We need the arm that carries a front caster of an indoor towing robot, out to the side of its welded steel chassis. There is one on each side, 6 a year.

Measure from the caster's swivel axis and the floor. The caster's bearing housing is a steel cylinder 50 mm across on that axis, from 238 to 296 mm up. The chassis rail is 20 mm wide, its centre line 132 mm inboard and its top face 242 mm up. Both arms meet on the robot's centre plane, 247 mm inboard and 115 mm to the rear. A cover leaves a straight channel for each arm, 50 mm wide and up to 285 mm high.

The caster carries about 280 N; allow 900 N for floor gaps. The wheel's contact can lie 50 mm from the swivel axis in any direction. All neighbours are mild steel and are joined for good.

The arm is a cantilever outside the rail, with its tail held at the centre plane. Rectangular tube suits that, and S235 welds to its neighbours. I take 30 × 40 × 2 mm, standing on its narrow side on top of the rail, so it ends 282 mm up, under the cover's limit.

The worst lever is 135 mm along the arm to the rail's outer face, plus 50 mm of wheel offset: 900 N × 185 mm = 167 Nm. On 2,820 mm³, with the tube's rounded corners, that is 59 MPa, which leaves room for the welds.

115 over 247 gives a sweep of 25°, so the tube is sawn with a 25° mitre, 272.5 mm from the swivel axis on its centre line. At the other end a 50 mm saddle is milled, so that the tube fits round the housing for its weld. The section is the same either way up, so one piece, turned over, serves both sides.

CAD program (FreeCAD, mm):

```python
"""Caster arm. From the caster's axis along +x to the mitre at which both arms meet; z = 0 is the tube's mid-height, 262 mm above the floor."""

import FreeCAD as App
import Part
from FreeCAD import Vector
from math import cos, radians, tan

RAIL_H = 40
TUBE_WALL = 2
CASTER_X = 247
HEAD_D = 50
ARM_SWEEP, ARM_W = 25, 30
ARM_L = CASTER_X / cos(radians(ARM_SWEEP))


def rounded_bar(length, w, h, r):
    """A bar along +x, centred on the x axis, with its long edges rounded."""
    bar = Part.makeBox(length, w, h, Vector(0, -w / 2, -h / 2))
    return bar.makeFillet(r, [e for e in bar.Edges if e.BoundBox.XLength > length / 2])


def tube(length, w, h, wall):
    outer = rounded_bar(length, w, h, 1.5 * wall)
    inner = rounded_bar(length, w - 2 * wall, h - 2 * wall, 0.5 * wall)
    return outer.cut(inner)


mitre = ARM_W * tan(radians(ARM_SWEEP))
arm = tube(ARM_L + ARM_W, ARM_W, RAIL_H, TUBE_WALL)

corners = [
    Vector(ARM_L + mitre, -ARM_W, -RAIL_H),
    Vector(ARM_L + 2 * ARM_W, -ARM_W, -RAIL_H),
    Vector(ARM_L + 2 * ARM_W, ARM_W, -RAIL_H),
    Vector(ARM_L - mitre, ARM_W, -RAIL_H),
]
mitre_cut = Part.Face(Part.makePolygon(corners + corners[:1])).extrude(Vector(0, 0, 2 * RAIL_H))
arm = arm.cut(mitre_cut)

# The cylinder's seam is turned to -x, clear of the arm
head = Part.makeCylinder(HEAD_D / 2, 2 * RAIL_H, Vector(0, 0, -RAIL_H))
head.rotate(Vector(0, 0, 0), Vector(0, 0, 1), 180)
arm = arm.cut(head)

result = arm
Part.show(result)
```
